Wanted: the rotating gatherer that sweeps cut coal across a sloping deck and into a conveyor's throat. The datum is its axis of rotation.

- It is welded on top of a drive disc, 600 mm across and 25 mm thick.
- Five M20 hexagon screws on a 170 mm circle hold the disc to the gearbox. They must be reached with a socket from above after welding.
- Drive: 45 rpm, 7.2 kNm, 14 kNm when a lump jams it.
- The nearest wall stands 470 mm from the axis. It should sweep at least 420 mm.
- Coal and stone slide over it all shift.
- 20 a year.

I make it a flat five-armed star, cut from 50 mm S355. The plate welds straight to the disc, and a worn arm can be built up again with a torch. A cast star would need a pattern for 20 pieces a year.

The arms reach about 435 mm, which leaves some 35 mm to the wall. If one arm takes the whole jam, its tip sees 14 / 0.435 = 32 kN. At the rim of the disc, 130 mm or so further in, the arm is about 90 mm wide, so the stress is 4.2 kNm / (50 × 90² / 6) = 62 MPa. Most of the thickness is therefore there to be worn away.

The 250 mm hole in the middle clears the corners of the screw heads by over 20 mm, enough for a socket. Generous radii between the arms keep the roots free of notches and of packed fines.

The part in build123d (millimetres):

```python
"""Spinner star."""

from functools import cache
from math import atan2, cos, degrees, hypot, radians, sin
from build123d import *

def polar(r, angle, centre=(0, 0)):
    return centre[0] + r * cos(radians(angle)), centre[1] + r * sin(radians(angle))


def turned_by(point, angle, centre=(0, 0)):
    return polar(hypot(*point), degrees(atan2(point[1], point[0])) + angle, centre)


HEAVY = 50
SPINNER_R = 440


def outline(corners, *windows, on=Plane.XY):
    """A sketch through corners (x, y) or (x, y, radius), less its windows."""
    if sum(a[0] * b[1] - a[1] * b[0] for a, b in zip(corners, [*corners[1:], corners[0]])) < 0:
        corners = corners[::-1]
    with BuildSketch(on) as sketch:
        Polygon(*[p[:2] for p in corners], align=None)
        for r in {p[2] for p in corners if len(p) > 2 and p[2]}:
            fillet([v for v in sketch.vertices() if any(p[2:] == (r,) and hypot(v.X - p[0], v.Y - p[1]) < 1e-4 for p in corners)], r)
        for window in windows:
            add(outline(window), mode=Mode.SUBTRACT)
    return sketch.sketch


def plate(t, corners, *windows):
    extrude(outline(corners, *windows), t, dir=(0, 0, 1))


def holes(d, places):
    with Locations(*places):
        Hole(d / 2)


@cache
def make_spinner_star():
    with BuildPart() as star:
        arm = [(165, -70, 40), (340, -55, 200), (SPINNER_R - 4, 15, 8), (SPINNER_R - 12, 55, 8), (320, 25, 120), (175, 75, 40)]
        plate(HEAVY, [(*turned_by(p[:2], 72 * k), p[2]) for k in range(5) for p in arm])
        holes(250, [(0, 0)])
    return star.part


result = make_spinner_star()
```
